Design the turning deck of a desktop pan and tilt camera, 3,000 a year, for indoor use. Take the pan axis as origin, x forward, y to the left.

Two servos, cases 22.7 x 11.6 mm, sit on it. One hangs shaft down on the pan axis, its case from y = -6.1 to 16.6, its ears on the deck with screw holes at y = -8.75 and 19.25; it twists with 0.15 N m. The other stands on end at x = -16.1, with a 2 mm thick ear, centred on y = -8.5, pointing down. Its pushrod pulls with up to 26 N at y = -21, 10 mm above the deck.

Two hinge uprights, feet 6.3 x 8.6 mm, take 4-40 screws at x = 18.5, y = ±23.1; the one at y = -23.1 sees up to 35 N, 6.1 mm above the deck. Between them a 28.6 mm wide board edge dips about 1.4 mm below the deck's top. Two flat servo leads, 4 x 2.5 mm together, must be held down.

All the neighbours can be located by holes in one flat sheet, so this is 3 mm acrylic, cut by laser without tooling.

The hanging servo drops into an 11.8 x 22.9 mm window. With 0.1 mm a side, the walls take its torque, about 7 N, and its screws only hold it down. A 3.2 mm slot through the window opens it to both screws. The standing servo's ear enters an 11.9 x 2.3 mm slot, and pairs of slots beside the case take two cable ties over it. Three more slots serve the ties for the leads; one of those ties wraps round the plate's edge.

In front, a 31.2 mm notch gives the board 1.3 mm a side and leaves two lobes, 10.7 mm wide, for the uprights. At 35 N a lobe sees 35 x 7.6 / 11 = 24 MPa at its screw hole, which acrylic carries; the notch's corners are rounded to 1.5 mm. The rear edge, at 29 mm radius, leaves at least 3 mm outside the tie slots.

CAD program (CadQuery, mm):

```python
"""Body plate."""

import math

import cadquery as cq

SCREW_CLEAR = 3.2
SERVO_L, SERVO_W, SERVO_AXIS = 22.7, 11.6, 6.1
EAR_T = 2.0
EAR_PITCH = 28.0
BRACKET_W = 6.3
LONG_HOLE = 6.1
SHORT_LEG, SHORT_HOLE = 8.6, 5.4
BUSH_FLANGE_H = 1.3
HINGE_END_PLAY = 0.1  # set in the brackets' screw holes; it also traps each bushing by its flange
PLATE_T, PLATE_REAR_R = 3.0, 29.0
TILT_X = 18.5  # tilt axis ahead of the pan axis
NOTCH_W = 31.2
NOTCH_X, NOTCH_R = 12.0, 1.5
WINDOW_PLAY = 0.1  # the window's walls locate the pan servo and take its torque, 7 N at stall
EAR_PLAY = 0.3
TILT_SERVO_X, TILT_SERVO_Y = -16.1, -9.5
SLOT_W, TIE_SLOT_L = 2.2, 3.2
SERVO_TIES_Y = (-4.0, 5.0)
NEAR_TIE_X = -0.5
FAR_TIE_X, FAR_TIE_Y = -14.0, 16.5
BUNDLE_W = 4.0
HINGE_HOLE_X = 10.2
SERVO_MID = SERVO_AXIS - SERVO_L / 2
HINGE_Y = HINGE_HOLE_X + LONG_HOLE
UPRIGHT_Y = HINGE_Y + BUSH_FLANGE_H + HINGE_END_PLAY
PLATE_W = 2 * (UPRIGHT_Y + SHORT_LEG)
NEAR_TIE_Y = BUNDLE_W / 2 - PLATE_W / 2
PLATE_FRONT = TILT_X + BRACKET_W / 2
REAR_CORNER_X = -math.sqrt(PLATE_REAR_R**2 - (PLATE_W / 2) ** 2)


def tie_slots(half):
    """Middles of the two slots for a strap whose inner faces lie half to each side of its middle."""
    return [side * (half + SLOT_W / 2) for side in (-1, 1)]


notch = (  # room for the board's tab
    cq.Workplane("XY")
    .box(PLATE_FRONT, NOTCH_W, PLATE_T, centered=(False, True, False))
    .edges("|Z and <X")
    .fillet(NOTCH_R)
    .translate((NOTCH_X, 0, 0))
)

plate = (
    cq.Workplane("XY")
    .moveTo(PLATE_FRONT, -PLATE_W / 2)
    .lineTo(PLATE_FRONT, PLATE_W / 2)
    .lineTo(REAR_CORNER_X, PLATE_W / 2)
    .threePointArc((-PLATE_REAR_R, 0), (REAR_CORNER_X, -PLATE_W / 2))
    .close()
    .extrude(PLATE_T)
    .cut(notch)
)

plate = (
    plate.faces(">Z")
    .workplane(origin=(0, 0, 0))
    # the pan servo's window, open to its two screws
    .pushPoints([(0, -SERVO_MID)])
    .rect(SERVO_W + 2 * WINDOW_PLAY, SERVO_L + 2 * WINDOW_PLAY)
    .cutThruAll()
    .pushPoints([(0, -SERVO_MID)])
    .slot2D(EAR_PITCH + SCREW_CLEAR, SCREW_CLEAR, 90)
    .cutThruAll()
    # the tilt servo's lower ear
    .pushPoints([(TILT_SERVO_X, TILT_SERVO_Y + EAR_T / 2)])
    .rect(SERVO_W + EAR_PLAY, EAR_T + EAR_PLAY)
    .cutThruAll()
    .pushPoints([(TILT_SERVO_X + x, y) for x in tie_slots(SERVO_W / 2) for y in SERVO_TIES_Y])
    .rect(SLOT_W, TIE_SLOT_L)
    .cutThruAll()
    .pushPoints(
        [(NEAR_TIE_X, NEAR_TIE_Y + tie_slots(BUNDLE_W / 2)[1])]
        + [(FAR_TIE_X, FAR_TIE_Y + y) for y in tie_slots(BUNDLE_W / 2)]
    )
    .rect(TIE_SLOT_L, SLOT_W)
    .cutThruAll()
    .pushPoints([(TILT_X, side * (UPRIGHT_Y + SHORT_HOLE)) for side in (-1, 1)])
    .hole(SCREW_CLEAR)
)

result = plate
```
